Behind a sunroof knob, this part gives the dial its 13 clicks, 18° apart, and carries its sliding contact over 270°. Seen from the knob, the clicks run from 126° clockwise of the dial's zero to 90° anticlockwise; over the last 54° clockwise a spring turns the dial back. Heights are from the circuit board's contact face. The board is 1.6 mm thick with a 5 mm hole on the axis. The knob's shaft ends at 8.4 mm, with a 6.2 mm socket whose flat lies 2.2 mm off the axis, to the car's rear at zero. A chisel plunger with 50° flanks and a tip rounded to 0.6 mm presses down with 3.3 N at radius 9 mm, forward of the axis, from a guide that ends 7.1 mm up. The contact has two 1.5 mm holes, 3.2 mm apart; its seat is 3.4 mm up, 14.8 mm to the car's left of the axis and 10.5 mm forward at zero. Posts limit the sweep to a 24 mm radius. Turning takes about 50 mN m, without play at the contact. Yearly volume 200,000.

Thousands of clicks under a sprung plunger call for a slippery, wear-resistant plastic, so the rotor is moulded in acetal. It parts in the middle of its 2 mm arm.

The click track is a ring from 7.7 to 10.3 mm radius. At 9 mm, 18° is 2.8 mm of arc, so 35° flanks about 1 mm high meet in crests and the plunger cannot rest between two settings. The rest of the ring is plain, so nothing holds the dial there.

A 6 mm stem with a flat enters the knob. Two crush ribs stand 0.09 mm beyond the socket's wall and press the flats together, which takes out the play. At the worst moulding scatter they may only just touch. A 4.8 mm pilot centres the other end in the board. The arm stays within about 22 mm, and two 1.4 mm pegs are staked over the contact.

CAD program (OpenSCAD, mm):

```openscad
/* Rotor, with the dial at zero. Its axis is x = y = 0; +y points to the car's rear, +z to the knob. The board's contact face lies at z = -30.4. */

$fn = 96;
eps = 0.01;

WALL = 2;
RIB_DRAFT = 0.5;
SIDES = [-1, 1];
FLOOR = -32;
DIAL_STEP = 18;
DIAL_RANGE = [-180, 90];
DETENTS = [-7 * DIAL_STEP : DIAL_STEP : DIAL_RANGE[1]];  // the 54 degrees of travel before the first have none: there a spring turns the dial back
DECK = -20;
BOARD_T = 1.6;
BOARD_TOP = FLOOR + BOARD_T;
WIPER_T = 0.2;
WIPER_W = 6.5;
WIPER_Z = BOARD_TOP + 3.4;
WIPER_REACH = 17;
WIPER_TRACK = 10.5;
PEG_D = 1.4;
PEG_X = 2.2;
PEG_PITCH = 3.2;
NOTCH = 1.1;
FLANK = 35;
TRACK_R = 9;
TRACK_W = 2.6;
TRACK_Z = WIPER_Z + WALL + 0.2;
DIAL_WIPER = [-WIPER_REACH, -WIPER_TRACK, WIPER_Z - WIPER_T];

staked = true;

arm_x = PEG_X - WIPER_REACH;
arm_y = -WIPER_TRACK;
stem_d = 6;
flat_y = 2.2;
ribs = [for (s = SIDES) [s * 2.74 * sin(45), -2.74 * cos(45)]];

// Drafted posts or cored holes, d across at z0. They start eps lower, to overlap what they stand on or open.
module post(d, z0, z1, places = [[0, 0]], draft = RIB_DRAFT) {
    for (p = places)
        translate([p[0], p[1], z0 - eps])
            cylinder(h = z1 - z0 + eps,
                     r1 = d / 2 + eps * tan(draft),
                     r2 = d / 2 - (z1 - z0) * tan(draft));
}

// Straight holes or pegs.
module pin(d, z0, z1, places = [[0, 0]]) {
    for (p = places)
        translate([p[0], p[1], min(z0, z1)])
            cylinder(h = abs(z1 - z0), d = d);
}

// Two pegs through a wiper's base, with their heads or as moulded.
module stakes(wiper, staked) {
    z = wiper[2];
    pegs = [for (s = SIDES) [wiper[0] + PEG_X, wiper[1] + s * PEG_PITCH / 2]];
    pin(PEG_D, z + WIPER_T + eps, staked ? z - eps : z - 1.5, pegs);
    if (staked)
        pin(PEG_D * sqrt(3), z, z - 0.5, pegs);
}

module arm() {
    translate([0, 0, WIPER_Z])
        linear_extrude(WALL) {
            hull() {
                circle(d = 4.6);
                translate([arm_x, arm_y]) circle(d = 4.6);
            }
            // pad
            translate([arm_x, arm_y])
                offset(r = 1) offset(delta = -1)
                    square([5, WIPER_W + 1], center = true);
        }
}

// V groove for a detent plunger: the root along x, open toward +z
module groove() {
    translate([TRACK_R, 0, TRACK_Z])
        rotate([90, 0, 90])
            linear_extrude(TRACK_W + 2, center = true)
                polygon([[0, 0], [3, 3 * tan(FLANK)], [-3, 3 * tan(FLANK)]]);
}

// disc and detent track, whose notches meet in crests
module track() {
    difference() {
        pin(2 * TRACK_R + TRACK_W, WIPER_Z, TRACK_Z + NOTCH);
        pin(2 * TRACK_R - TRACK_W, WIPER_Z + WALL, TRACK_Z + NOTCH + eps);
        for (a = DETENTS)
            rotate(-90 - a) groove();
    }
}

// The rotor's stem, with a flat
module stem() {
    difference() {
        post(stem_d, DECK - WALL, DECK + 7);
        translate([0, flat_y, DECK - WALL])
            rotate([RIB_DRAFT, 0, 0])
                translate([-stem_d, 0, -1])
                    cube([2 * stem_d, stem_d, WALL + 9]);
    }
}

module rotor() {
    difference() {
        union() {
            arm();
            track();
            post(8, WIPER_Z + WALL, DECK - WALL);
            stem();
            post(0.9, DECK - WALL, DECK + 5, ribs);  // crush ribs press the flats together
            pin(7.5, WIPER_Z + eps, BOARD_TOP + 0.1);  // shoulder and pilot in the board
            pin(4.8, BOARD_TOP + 0.1 + eps, FLOOR);
        }
        post(2.8, FLOOR, DECK + 5.5);
    }
    stakes(DIAL_WIPER, staked);
}

rotor();
```
